Part of a panel gripper: the upright that carries the middle roof clamp, a roof guide and a pressure indicator. Heights are from the axis of the hub, a 60 mm square tube with 32.3 mm holes through its top and bottom walls, in which the upright is fixed.

Split clamps with a 32.2 mm bore grip the upright at 337 and 581 mm. The lower one brings 250 N, about 190 mm off the axis. The indicator has a spigot 25.4 mm in diameter and 24 long, held by an M5 screw 14 mm below the upright's top. That screw enters from the boom's side, turned 35 degrees toward the panel. The panel's roof edge is at 637 mm, and the operator must see the indicator above it. Make 40 a year.

The clamps have to slide and turn on it for setting, so it is a plain round tube, sawn from 32 x 3 mm S355. The 26 mm bore takes the indicator's spigot with 0.6 mm to spare.

The roof clamp bends it with 250 N x 0.19 m = 48 N m. On a section modulus of 1.8 cm3 that is 26 MPa, so strength is no concern.

The length is 723 mm. The foot stands 6 mm out below the hub, which gives room for a fillet weld underneath as well as on top. The upper end is at 687 mm, 50 above the panel's roof edge, so the indicator shows over it. One 5.5 mm hole, through one wall only, passes the indicator's screw.

CAD program (FreeCAD, mm):

```python
"""Mast. z = 0 is its foot, 36 mm below the hub's axis; -x points along the hub to the boom, and y to the panel.

HUB_Z and MAST_TOP are heights from the middle of the gripper's mounting plate, 297 mm above the hub's axis.
"""

import math
import FreeCAD as App
import Part
from FreeCAD import Vector

CLEAR = {4: 4.5, 5: 5.5, 6: 6.6, 8: 9, 10: 11, 12: 13.5, 16: 17.5}
HUB = 60
HUB_Z = -297
TUBE_PROUD = 6
BIG = 32
TUBE_WALL = 3
MAST_TOP = 390


def sin(degrees):
    return math.sin(math.radians(degrees))


def cos(degrees):
    return math.cos(math.radians(degrees))


MAST_FOOT = HUB_Z - HUB / 2 - TUBE_PROUD
MAST_L = MAST_TOP - MAST_FOOT
INDICATOR_SCREW = 14
INDICATOR_TURN = -35

tube = Part.makeCylinder(BIG / 2, MAST_L)
bore = Part.makeCylinder(BIG / 2 - TUBE_WALL, MAST_L + 2, Vector(0, 0, -1))

# The indicator's screw hole goes through one wall, from 1 mm outside the tube.
along = Vector(cos(INDICATOR_TURN), sin(INDICATOR_TURN), 0)
start = BIG / 2 + 1
at = Vector(-start * along.x, -start * along.y, MAST_L - INDICATOR_SCREW)
hole = Part.makeCylinder(CLEAR[5] / 2, TUBE_WALL + 2, at, along)

result = tube.cut(bore).cut(hole)
Part.show(result)
```
